Turning the key of a cabinet door swings an arm behind the body's rim. The arm must pull the door onto its foam seal and hold it there. Datum: the lock's axis and the door's outer face, door shut.

- The arm sits on a 7 mm square shaft, against a shoulder 23.5 mm behind the face. The square is 2.8 mm long, and a washer clamps the arm from behind.
- The rim's back is also 23.5 mm behind the face. The rim begins 19.5 mm from the axis with a bend and is flat from 22.5 mm. The cabinet's side wall is 41.5 mm from the axis.
- On relaxed foam the door stands 2 mm further out.
- The arm turns 90°, from pointing down to pointing at the side wall. A fixed lug stops its flanks 7 mm from the axis. The lug's inside has a radius of 7.3 mm, which the arm's hub must clear.
- The key gives up to 3 N m. The rim is painted.
- 2,000 a year.

When the arm starts to swing in, the door still stands 2 mm too far out, so the rim lies 2 mm deeper behind it. A flat arm would strike the rim's edge, so the tip needs a ramp.

I cut the cam from 3 mm DC01 by laser, bend it once, tumble the edges and plate it with zinc. It is flat to 23.5 mm from the axis, just past the start of the rim's flat. From there a 13 mm tip leans back by 10°. Its end lies 13 x sin 10° = 2.3 mm lower, enough to slip behind the rim and draw the door in. Grease on the tip spares the paint.

The tip's corners swing 38 mm from the axis and clear the side wall by about 3.5 mm.

The arm is 14 mm wide, so its flanks meet the lug at both ends of the quarter turn. The hub's corners are rounded to 6.8 mm. Left square, they would reach 9.9 mm from the axis and hit the lug. The square hole is 7.2 mm, for easy fitting on the shaft.

The part in FreeCAD (millimetres):

```python
"""Cam, in its locked position.

The origin is on the lock's axis at the arm's back, 26.5 mm behind the door's outer face.
Z points out to that face, -X to the cabinet's side wall.
"""

import math

import FreeCAD as App
import Part
from FreeCAD import Vector

SQUARE = 7
CAM_T = 3
CAM_W = 14
CAM_L = 23.5
CAM_TIP = 13
CAM_RAMP = 10


def knee(radius, angle, along=0):
    """Point on the knee at an angle from the arm, or further along the tangent there."""
    a = math.radians(angle)
    return Vector(
        -CAM_L - radius * math.sin(a) - along * math.cos(a),
        -CAM_W / 2,
        -CAM_T + radius * math.cos(a) - along * math.sin(a),
    )


# the greased tip is bent back and draws the door onto its gasket
inner, outer = CAM_T, 2 * CAM_T
top = Vector(CAM_W / 2, -CAM_W / 2, CAM_T)
bottom = Vector(CAM_W / 2, -CAM_W / 2, 0)
outline = Part.Wire([
    Part.LineSegment(top, knee(outer, 0)).toShape(),
    Part.Arc(knee(outer, 0), knee(outer, CAM_RAMP / 2), knee(outer, CAM_RAMP)).toShape(),
    Part.LineSegment(knee(outer, CAM_RAMP), knee(outer, CAM_RAMP, CAM_TIP)).toShape(),
    Part.LineSegment(knee(outer, CAM_RAMP, CAM_TIP), knee(inner, CAM_RAMP, CAM_TIP)).toShape(),
    Part.LineSegment(knee(inner, CAM_RAMP, CAM_TIP), knee(inner, CAM_RAMP)).toShape(),
    Part.Arc(knee(inner, CAM_RAMP), knee(inner, CAM_RAMP / 2), knee(inner, 0)).toShape(),
    Part.LineSegment(knee(inner, 0), bottom).toShape(),
    Part.LineSegment(bottom, top).toShape(),
])
cam = Part.Face(outline).extrude(Vector(0, CAM_W, 0))

corners = [e for e in cam.Edges if e.BoundBox.XMin > CAM_W / 2 - 0.01 and e.BoundBox.YLength < 0.01]
cam = cam.makeFillet(CAM_W / 2 - 0.2, corners)

side = SQUARE + 0.2
pocket = Part.makeBox(side, side, CAM_T, Vector(-side / 2, -side / 2, 0))
pocket = pocket.makeFillet(1, [e for e in pocket.Edges if e.BoundBox.ZLength > CAM_T / 2])
cam = cam.cut(pocket)

result = cam
Part.show(result)
```
